Each arm of a six-rotor camera drone is held by a block between two plates 52 mm apart. Please design that block; we need 300 a year.

Datum: centre of the outer face, x outward, y across, z up. The arm's socket sits on a flat that crosses the x axis at -2.5 and faces 5 degrees upward. The socket has a spigot 21.9 mm across and 3.5 long, a 16 mm bore for leads, and four M3 threads, 6 deep, on a 30 mm circle at 35, 145, 225 and 315 degrees from level. A 44 mm sleeve turns 1.2 mm off the flat and squeezes a 42 mm seal ring against it.

Both plates have 3.4 mm holes at x -6, y ±21.5. The lower has 3.1 mm dowel holes at x -6, y ±15.5; the upper has a dowel hole or slot at y +15.5, over two of the six blocks. Neighbouring walls begin at y ±26.2.

The rotor lifts with 42 N, 434.5 mm out from the flat. Rain reaches it.

The lift makes 42 x 0.4345 = 18 N m at the flat. Over the block's 52 mm height that is 350 N pulling outward on the lower plate and pushing inward on the upper. Two pressed dowels below take the pull, and M3 threads, 7.5 deep at both ends, hold the plates on.

I mill it from 6061 and anodise it: the sloping flat, the pocket and the edge holes need several directions, and aluminium keeps six blocks light. It is 52 mm wide and 9.5 thick.

The seat is 46 mm across, so the 44 mm sleeve turns free in it. Because of the slope its depth runs from 0.5 mm at the bottom to 4.5 at the top, so it is a full circle everywhere and the seal ring has an unbroken face. A pocket behind leaves a 3.5 mm web, as thick as the spigot is long. The socket's screws go in from there, and an M3 x 8 reaches 4.5 mm into its thread.

The model, in FreeCAD:

```python
"""Root block."""

import math
import FreeCAD as App
import Part
from FreeCAD import Vector

PITCH = {2: 0.4, 3: 0.5, 4: 0.7, 6: 1}
CLEAR = {2: 2.4, 3: 3.4, 4: 4.5, 6: 6.6}
DOWEL_D = 3
DOWEL_PRESS = 0.02
WALL_H = 52
BLOCK_W, BLOCK_T = 52, 9.5
BLOCK_SCREW_Y, BLOCK_DOWEL_Y, BLOCK_DOWEL_HOLE, RIM_SCREW_IN, FRAME_THREAD = 21.5, 15.5, 5.5, 6, 7.5
SEAT_DEPTH, SEAT_D, BLOCK_WEB, BLOCK_POCKET_D, BLOCK_POCKET = 2.5, 46, 3.5, 42, (32, 48, 6.5)
DIHEDRAL = 5
SOCKET_PILOT = 22
SOCKET_PCD = 30
SOCKET_ANGLES = (35, 145, 225, 315)


def circle(pcd, angles):
    return [(pcd / 2 * math.cos(math.radians(a)), pcd / 2 * math.sin(math.radians(a))) for a in angles]


def drill_depth(d, depth):
    """How deep the core hole of a blind thread goes."""
    return depth + 2 * PITCH[d]


def tapped(d, depth):
    """A blind tapped hole from z = 0 downward, with its core hole and the drill's point."""
    core, deep = (d - PITCH[d]) / 2, drill_depth(d, depth)
    thread = Part.makeCylinder(d / 2, depth, Vector(0, 0, -depth))
    bore = Part.makeCylinder(core, deep - depth, Vector(0, 0, -deep))
    point = Part.makeCone(0, core, 0.6 * core, Vector(0, 0, -deep - 0.6 * core))
    return thread.fuse(bore).fuse(point).removeSplitter()


def drilled(d, depth):
    """A blind hole from z = 0 downward, with the drill's point."""
    bore = Part.makeCylinder(d / 2, depth, Vector(0, 0, -depth))
    point = Part.makeCone(0, d / 2, 0.3 * d, Vector(0, 0, -depth - 0.3 * d))
    return bore.fuse(point).removeSplitter()


def pos(x, y, z):
    return App.Placement(Vector(x, y, z), App.Rotation())


def placed(shape, placement):
    return shape.transformed(placement.toMatrix())


SEAT = App.Placement(Vector(-SEAT_DEPTH, 0, 0), App.Rotation(Vector(0, 1, 0), -DIHEDRAL))
ALONG = App.Placement(Vector(0, 0, 0), App.Rotation(Vector(1, 1, 1), 120))  # x along Y, y along Z, z along X
UPRIGHT = App.Placement()
OVER = App.Placement(Vector(0, 0, 0), App.Rotation(Vector(1, 0, 0), 180))
BLOCK_HOLES = [(-RIM_SCREW_IN, y) for y in (-BLOCK_SCREW_Y, BLOCK_SCREW_Y)]
BLOCK_DOWELS = [side * pos(-RIM_SCREW_IN, y, WALL_H / 2) for side, y in ((OVER, -BLOCK_DOWEL_Y), (OVER, BLOCK_DOWEL_Y), (UPRIGHT, BLOCK_DOWEL_Y))]
SOCKET_HOLES = circle(SOCKET_PCD, SOCKET_ANGLES)


def block_pocket():
    """The pocket behind the web, from z = -BLOCK_WEB downward."""
    height, width, radius = BLOCK_POCKET
    bottom = -BLOCK_WEB - BLOCK_T
    box = Part.makeBox(width, height, BLOCK_T, Vector(-width / 2, -height / 2, bottom))
    corners = [e for e in box.Edges if abs(e.Length - BLOCK_T) < 1e-4]
    box = box.makeFillet(radius, corners)
    disc = Part.makeCylinder(BLOCK_POCKET_D / 2, BLOCK_T, Vector(0, 0, bottom))
    return box.fuse(disc).removeSplitter()


block = Part.makeBox(BLOCK_T, BLOCK_W, WALL_H, Vector(-BLOCK_T, -BLOCK_W / 2, -WALL_H / 2))

cutters = [
    Part.makeCylinder(SEAT_D / 2, BLOCK_T),
    Part.makeCylinder(SOCKET_PILOT / 2, 2 * BLOCK_T, Vector(0, 0, -BLOCK_T)),
]
for x, y in SOCKET_HOLES:
    cutters.append(Part.makeCylinder(CLEAR[3] / 2, 2 * BLOCK_T, Vector(x, y, -BLOCK_T)))
cutters.append(block_pocket())
for cutter in cutters:
    block = block.cut(placed(cutter, SEAT * ALONG))

for place in BLOCK_DOWELS:
    block = block.cut(placed(drilled(DOWEL_D - DOWEL_PRESS, BLOCK_DOWEL_HOLE), place))
for side in (UPRIGHT, OVER):
    for x, y in BLOCK_HOLES:
        block = block.cut(placed(tapped(3, FRAME_THREAD), side * pos(x, y, WALL_H / 2)))

result = block.removeSplitter()
Part.show(result)
```
